Above the plants in a UV-C treatment tunnel, this part throws the lamps' 254 nm light back down and carries two lamp tubes, about 0.5 kg with their holders, through jolts of 3.6 g. From its centre, with X along the tunnel, the frame above has M4 threads at X ±172 and ±516, Y ±100; the holders' 18 mm sockets pass upward at X ±455, Y ±55, and each holder's M4 screw lies at X ±482 on the same line. Frame ribs stand at X ±540 and the neighbouring side reflectors end at Y ±120.5; the air is damp, and 40 are needed a year.

Aluminium reflects 254 nm well, where most paints and stainless steel absorb much of it. So this is polished 5052 sheet, left bare: it stands damp air, and its screws bond it to the frame. A flat panel of 1,070 × 232 mm fills the crown and leaves 5 mm to the ribs and 4.5 mm to the side reflectors.

The lamps weigh only 0.5 kg, 18 N in a jolt, and their holders sit within about 75 mm of the outer fixings. Sheet of 1 mm is therefore enough. Eight 4.5 mm holes match the frame's threads. Each holder gets an 18.5 mm hole for its socket and a 5.4 mm hole for a pressed-in M4 nut, since 1 mm of aluminium can't hold a thread. Everything is laser cut in one pass.

The part in FreeCAD (millimetres):

```python
"""Crown reflector."""

import FreeCAD as App
import Part
from FreeCAD import Vector

ARCH_Y = 610
SHOULDER, ARCH_R = 194, 300
CROWN_Y = ARCH_Y - ARCH_R - SHOULDER
SKIN = 2
TUBE_DEEP = 60
END_X = 620
RIB_WIDE = 80
BAY_X = END_X - RIB_WIDE
LINING = SKIN + TUBE_DEEP
STRINGERS = ((0, -460), (0, -13), (45, 25), (45, 260), (90, 16))  # facet and distance along it
ROW_X = (-516, -172, 172, 516)
REFLECTOR = 1
REFLECTOR_X = BAY_X - 5
CROWN_LAMP = (90, CROWN_Y - 55, LINING)
HOLDER_X = 455
HOLDER_HOLE = 18.5
HOLDER_LUG = 27
CLEAR = {3: 3.4, 4: 4.5, 5: 5.5, 6: 6.6, 8: 9, 10: 11}
CLINCH_HOLE = {4: 5.4, 6: 8.7}


def holes(places, d, depth):
    return [Part.makeCylinder(d / 2, depth, p, Vector(0, 0, -1)) for p in places]


def pad(width, height, thick, r):
    """A rectangle about its place, extruded along Z."""
    box = Part.makeBox(width, height, thick, Vector(-width / 2, -height / 2, 0))
    corners = [e for e in box.Edges if e.BoundBox.ZLength > thick / 2]
    return box.makeFillet(r, corners)


def crown_screws(z):
    return [Vector(x, side * (CROWN_Y - STRINGERS[-1][1]), z) for x in ROW_X for side in (-1, 1)]


def holders(lamp, z, x=HOLDER_X):
    y = CROWN_Y - lamp[1]
    return [Vector(side * x, end * y, z) for end in (-1, 1) for side in (-1, 1)]


def holder_holes(lamp):
    """For each lamp holder, a way for its stem and a seat for its screw's clinch nut."""
    cutters = []
    for x, d in ((HOLDER_X, HOLDER_HOLE), (HOLDER_X + HOLDER_LUG, CLINCH_HOLE[4])):
        cutters += holes(holders(lamp, REFLECTOR + 1, x), d, REFLECTOR + 2)
    return cutters


def make_crown_reflector():
    part = pad(2 * REFLECTOR_X, 2 * CROWN_Y, REFLECTOR, r=3)
    cutters = holes(crown_screws(REFLECTOR + 1), CLEAR[4], REFLECTOR + 2)
    cutters += holder_holes(CROWN_LAMP)
    return part.cut(cutters)


result = make_crown_reflector()
Part.show(result)
```
